This frame turns a glass disc into the lid of a benchtop vacuum concentrator. Datum: centre of the disc's underside; x right, y back, z up, in mm.

- Disc: 340 across, 19 thick, 4.3 kg. No bare metal may touch it.
- Gasket: reaches radius 163.5 under the disc, 170 below z −7. Vacuum presses the disc onto it, and the frame must carry none of that force.
- Deck: z −11.
- Hinge channel, 206 wide, open to the front: mouth y 173, web y 181, inside z −4 to 19; 4.5 holes at x −85, 0 and 85, z 1.5.
- Strike foot, 18 wide, 2 thick: x −132, y −156 to −125, upper face z −4; 4.5 holes at y −149 and −137.

A hand opens the lid to 109°, with up to 30 N at the front edge. It is wiped with detergent or 70% ethanol. We need 1,000 a year, with little tooling money.

The frame must hold a heavy disc by its edge and stay out of the vacuum's load path. I cast it in polyurethane, in one pour round the disc and five brass M4 inserts. It is 28 mm high and 22 mm thick at the front; injection moulded, such sections would sink, and the tool would cost too much for 1,000 a year.

A ledge 4.5 mm wide carries the lifted glass. It starts at radius 165.5, 2 mm outside the gasket, so the glass presses on rubber alone. Above, a cover up to 3 mm thick hides the outer 20 mm of the disc and holds it when the lid leans past upright.

The grip lip stands 12 mm forward, 22.5 mm above deck level. With 30 N at its tip over 60 mm, its 7.5 mm root sees 30 × 12 / (60 × 7.5²/6) = 0.6 MPa.

A tongue 22.4 mm high enters the 23 mm hinge channel. In front of the middle insert, 3 mm of polyurethane keeps brass off the glass.

The part in build123d (millimetres):

```python
"""Lid frame. Cast round the glass and the threaded inserts.

The brief's datum, the centre of the disc's underside, lies here at (0, 212, 257); the axes run the same way.
"""

from math import asin, atan2, cos, degrees, sin, sqrt
from build123d import *

DEPTH = 424
AXIS_Y = DEPTH / 2  # the disc's axis
RIM_R = 161
LID_R, LID_Z, LID_TOP, LID_HALF, LID_FRONT, LIP_Y, LIP_Z, PANE_R = 175, 251, 279, 146, 20, 8, 268.5, 150
GLASS_R, GLASS_T, GLASS_Z = 170, 19, 257
LEAF_HALF = 103
LEAF_T = 3
LEAF_Y = 385
WEB_Y = 393
HINGE_SCREWS, LEAF_SCREW_Z = (-85, 0, 85), 258.5
LEAF_PLAY, LEAF_LEAD = 0.6, 1  # of the lid's tongue in the coated channel
STRIKE_X = -132
STRIKE_Y = 86
STRIKE_W = 18
STRIKE_T = 2
STRIKE_FOOT = 30
STRIKE_SCREWS = [(STRIKE_X, STRIKE_Y - back) for back in (11, 23)]
UP, DOWN = (Align.CENTER, Align.CENTER, Align.MIN), (Align.CENTER, Align.CENTER, Align.MAX)


def polygon(points, plane=Plane.XZ):
    return plane * Face(Wire.make_polygon(points))


def half_section(outline):
    """Closes a turned outline along its axis."""
    return polygon([(0, outline[0][1]), *outline, (0, outline[-1][1])])


LEAF_INSERTS = [Pos(x, WEB_Y, LEAF_SCREW_Z) * Rot(-90, 0, 0) for x in HINGE_SCREWS]
STRIKE_INSERTS = [Pos(x, y, LID_Z + STRIKE_T) * Rot(180, 0, 0) for x, y in STRIKE_SCREWS]

turn = atan2(LEAF_Y - AXIS_Y, LEAF_HALF) - atan2(sqrt(LEAF_HALF**2 + (LEAF_Y - AXIS_Y) ** 2 - LID_R**2), LID_R)
x, y = LID_R * cos(turn), AXIS_Y + LID_R * sin(turn)  # where the tail leaves the round
with BuildPart() as frame:
    with BuildSketch(Plane.XY.offset(LID_Z)) as plan:
        with BuildLine() as half:
            front = JernArc((0, LIP_Y), (1, 0), 800, degrees(asin(LID_HALF / 800)))
            waist = Line(front @ 1, (LID_HALF, AXIS_Y - sqrt(LID_R**2 - LID_HALF**2)))
            RadiusArc(waist @ 1, (x, y), -LID_R)
            Polyline((x, y), (LEAF_HALF, LEAF_Y), (LEAF_HALF, WEB_Y + 5), (0, WEB_Y + 5))
            mirror(about=Plane.YZ)
        make_face()
        fillet([v for v in plan.vertices() if abs(v.Y - (waist @ 1).Y) < 1], 120)
        fillet([v for v in plan.vertices() if abs(v.Y - (front @ 1).Y) < 1], 10)
        fillet([v for v in plan.vertices() if abs(v.Y - LEAF_Y) < 1], 8)
    extrude(amount=LID_TOP - LID_Z + 1)
    with BuildSketch(Plane.YZ):  # the top falls toward the lip
        with BuildLine():
            crown = JernArc((AXIS_Y - PANE_R, LID_TOP), (-1, 0), 300, 12)
            Polyline(crown @ 1, ((crown @ 1).X, LID_TOP + 5), (DEPTH, LID_TOP + 5), (DEPTH, LID_TOP), crown @ 0)
        make_face()
    extrude(amount=LID_R + 1, both=True, mode=Mode.SUBTRACT)
    fillet([e for e in frame.edges() if e.bounding_box().min.Z > LIP_Z and e.center().Y < WEB_Y + 4 and len([f for f in frame.faces() if e in f.edges() and f.bounding_box().min.Z < LIP_Z]) == 1], 4)
    with BuildSketch(Plane.YZ) as cuts:  # finger room under the lip, and the tongue for the hinge leaf
        Polygon((0, LID_Z - 1), (LID_FRONT + 0.5, LID_Z - 1), (LID_FRONT, LIP_Z), (0, LIP_Z), align=None)
        fillet(cuts.vertices().group_by(Axis.Y)[-1].sort_by(Axis.X)[-1], 3)
        high, low = LID_TOP - LEAF_T, LID_Z + 2 + LEAF_PLAY
        Polygon((LEAF_Y, LID_Z), (DEPTH, LID_Z), (DEPTH, LID_TOP), (LEAF_Y, LID_TOP), (LEAF_Y, high), (WEB_Y - LEAF_LEAD, high), (WEB_Y, high - LEAF_LEAD),
                (WEB_Y, low + LEAF_LEAD), (WEB_Y - LEAF_LEAD, low), (LEAF_Y, low), align=None)
    extrude(amount=LID_R, both=True, mode=Mode.SUBTRACT)
    room = [(PANE_R + 1.5, LID_TOP + 0.01), (PANE_R, LID_TOP - 1), (PANE_R - 0.2, GLASS_Z + GLASS_T), (GLASS_R, GLASS_Z + GLASS_T), (GLASS_R, GLASS_Z), (RIM_R + 4.5, GLASS_Z), (GLASS_R + 1, LID_Z)]
    revolve(Pos(0, AXIS_Y) * half_section(room), Axis((0, AXIS_Y, 0), (0, 0, 1)), mode=Mode.SUBTRACT)
    with Locations(LEAF_INSERTS + STRIKE_INSERTS):
        Cylinder(2.5, 8, align=DOWN, mode=Mode.SUBTRACT)
    with Locations((STRIKE_X, STRIKE_Y - STRIKE_FOOT / 2, LID_Z)):  # seat of the strike
        Box(STRIKE_W + 1, STRIKE_FOOT + STRIKE_T + 1, STRIKE_T, align=UP, mode=Mode.SUBTRACT)

result = frame.part
```
